Needed: 5 a year of a part that spreads a waist belt's pull over the belly, on a frame worn for treadmill walking.

Datum: the middle of the belly, at the height of the hip joints.

1. The belt is 50 mm wide and centred 155 mm up. It closes at the front with a buckle. On its inside a harness strap, 25 mm wide and 1.5 mm thick, is sewn to each half, centred 105 mm from the middle, and rises from there.
2. The belt's right half must hold this part, by two M4 sleeve nuts 70 mm to the right, at heights 141 and 169. The nuts are 6 mm across, with flat 12 mm heads toward the wearer.
3. The left half is drawn tight and must slide over it.
4. The belly is flat for 45 mm to each side, then curves away at a radius of 120 mm.
5. A soft pad, 324 × 116 mm and centred 186 mm up, lies behind and must cover it.
6. The net fore-and-aft force on the frame, up to 310 N in a fault, may bear on it.

A belt alone would press on a 50 mm strip. Over a width of 176 mm, 310 N then comes to 310 / (50 × 176) = 0.035 MPa. This plate is 176 mm wide and 112 mm high, but it does not press evenly: the belt pulls at height 155, 31 mm below the plate's middle and 25 mm above its lower edge. Taken as stiff, on an even pad, the plate bears on its lowest 3 × 25 = 75 mm. That is 310 / (75 × 176) = 0.023 MPa on average, and twice that, 0.047 MPa, at the lower edge. So the plate bears on half as much height again as the belt, but its lower edge presses a third harder than the belt alone would. As drawn, it fails to spread the pull.

Before they are made, plate and pad must both come down 31 mm, so that their middles lie at the belt's height, 155 mm. The two holes stay at heights 141 and 169. The plate then presses evenly, with 310 / (112 × 176) = 0.016 MPa. Its lower edge comes down to 99 mm: try on the wearer that it clears a raised thigh.

It bends in one direction only. It can therefore be laser-cut from 3 mm polypropylene sheet and bent hot over a form, with no mould. The middle stays flat and both sides follow the belly's curve.

As drawn, the lower edge is level with the belt's lower edge, at 130 mm, and the plate rises to 242 mm. The pad stands 2 mm past it above and below.

Both holes are on the right, 6.2 mm for the sleeve nuts. The left side has none, so the belt's moving half slides over a plain face. With a square left edge, 88 mm from the middle, it would slide only 5 mm: there the plate would butt against the left harness strap, whose edge is at 93 mm. So the left edge has a bevel on the outer face, 2 mm deep and 6 mm long, planed while the sheet is flat. That leaves the edge 1 mm thick, and it runs under the 1.5 mm strap with 0.5 mm to spare. The bevel goes straight from top to bottom; where the corners curve back past it, the strap already lies on the plate. Corners have a 20 mm radius, so that none presses a point into the pad.

The part in build123d (millimetres):

```python
"""Abdominal plate.

The origin is midway between the hip joints, not at the belly: x forward, y to the left, z up. The plate's flat middle lies from x = 141.5 to 144.5.
The band is the form round the waist that the belt's outside follows in front; s runs round it from the middle of the back by the right side.
"""

import math
from build123d import *

WALL = 4  # here it only sets the length of the hole cutters; the plate is BELLY_T thick
WEBBING = 1.5
BAND_BACK, BAND_FRONT, BAND_HALF = -104, 146, 165
BAND_REAR_R, BAND_FRONT_R = 105, 120
BAND_HIGH = 235
BELT_Z = 155
BELT_HOLES = (-14, 14)
BELLY_Z, BELLY_W, BELLY_H, BELLY_T, BELLY_CORNER, BELLY_SCREW_Y = 186, 176, 112, 3, 20, 70  # it is screwed to the fixed belt, and slides under the other
BEVEL_T, BEVEL_L = 2, 6  # depth and length, on the left edge's outer face: it runs under the left harness strap
NUT_HOLE = 6.2
REAR_FLAT, FRONT_FLAT = BAND_HALF - BAND_REAR_R, BAND_HALF - BAND_FRONT_R
SIDE_FLAT = BAND_FRONT - BAND_BACK - BAND_REAR_R - BAND_FRONT_R
BAND_LEGS = [(REAR_FLAT, 0), (BAND_REAR_R * math.pi / 2, BAND_REAR_R), (SIDE_FLAT, 0), (BAND_FRONT_R * math.pi / 2, BAND_FRONT_R), (FRONT_FLAT, 0)]  # length, radius
FRONT_S = sum(length for length, _ in BAND_LEGS)


def on_band(s, z, off=0):
    """The plane that touches the band at (s, z), off outside it; its z looks outward."""
    if s < 0 or s > FRONT_S:
        other = on_band(-s if s < 0 else 2 * FRONT_S - s, z, off)
        return Plane(twin(other.location))
    point, along = Vector(BAND_BACK, 0, z), Vector(0, -1, 0)
    for length, radius in BAND_LEGS:
        run = min(s, length)
        if radius:
            inward, turn = along.rotate(Axis.Z, 90) * radius, math.degrees(run / radius)
            point, along = point + inward - inward.rotate(Axis.Z, turn), along.rotate(Axis.Z, turn)
        else:
            point += along * run
        s -= run
    return Plane(point, along, along.rotate(Axis.Z, -90)).offset(off)


def twin(place):
    """The place on the left side that answers to one on the right."""
    plane = Plane(place)
    origin, x_dir, z_dir = (Vector(v.X, -v.Y, v.Z) for v in (plane.origin, plane.x_dir, plane.z_dir))
    return Plane(origin, -x_dir, z_dir).location


def band_core(off):
    """What the band's surface encloses, moved outward by off."""
    with BuildPart() as core:
        with BuildSketch(Plane.XY.offset(-off)) as plan:
            with Locations((BAND_BACK - off, 0)):
                Rectangle(BAND_FRONT - BAND_BACK + 2 * off, 2 * (BAND_HALF + off), align=(Align.MIN, Align.CENTER))
            fillet(plan.vertices().group_by(Axis.X)[-1], BAND_FRONT_R + off)
            fillet(plan.vertices().group_by(Axis.X)[0], BAND_REAR_R + off)
        extrude(amount=2 * BAND_HIGH)
    return core.part


def laid_round(outline, surface, core, off, thickness):
    """A sheet of that outline laid round a form; its edges stay square to it."""
    pieces = core(off + thickness) - core(off)
    face = outline.face()
    for wire in (face.outer_wire(), *face.inner_wires()):
        walls = []
        for edge in wire.edges():
            steps = max(4, round(edge.length / 4))
            spots = [edge @ (k / steps) for k in range(steps + 1)]
            rails = [Edge.make_spline([surface(p.X, p.Y, level).origin for p in spots], parameters=list(range(steps + 1))) for level in (off - 1, off + thickness + 1)]
            walls.append(Face.make_surface_from_curves(*rails))
        pieces = pieces.solid().split(Shell(walls), keep=Keep.ALL)
        middle = surface(*tuple(face.center())[:2], off + thickness / 2).origin
        pieces = next(piece for piece in pieces if piece.is_inside(middle))
    return pieces


def pierce(places, diameter):
    """Holes through a wall, square to it, as a list of tools, one for each place."""
    return [place * Solid.make_cylinder(diameter / 2, 4 * WALL, Plane.XY.offset(-1.5 * WALL)) for place in places]


BELLY_SCREWS = [(FRONT_S - BELLY_SCREW_Y, BELT_Z + up) for up in BELT_HOLES]


def belly_outline(width, height):
    with BuildSketch() as outline:
        with Locations((FRONT_S, BELLY_Z)):
            RectangleRounded(width, height, BELLY_CORNER)
    return outline.sketch


outline = belly_outline(BELLY_W, BELLY_H)
off = -WEBBING - BELLY_T
thickness = BELLY_T
holes = BELLY_SCREWS
tip, start = (on_band(FRONT_S + BELLY_W / 2 - inset, BELLY_Z, -WEBBING - depth).origin for inset, depth in ((0, BEVEL_T), (BEVEL_L, 0)))
bevel = Plane(tip, start - tip, (start - tip).rotate(Axis.Z, 90)).location  # its z looks outward

blank = laid_round(outline, on_band, band_core, off, thickness)
with BuildPart() as sheet:
    add(blank)
    for hole in pierce([on_band(*at, off) for at in holes], NUT_HOLE):
        add(hole, mode=Mode.SUBTRACT)
    with Locations(bevel):
        Box(4 * BEVEL_L, 2 * BELLY_H, BELLY_T, align=(Align.CENTER, Align.CENTER, Align.MIN), mode=Mode.SUBTRACT)

result = sheet.part
```
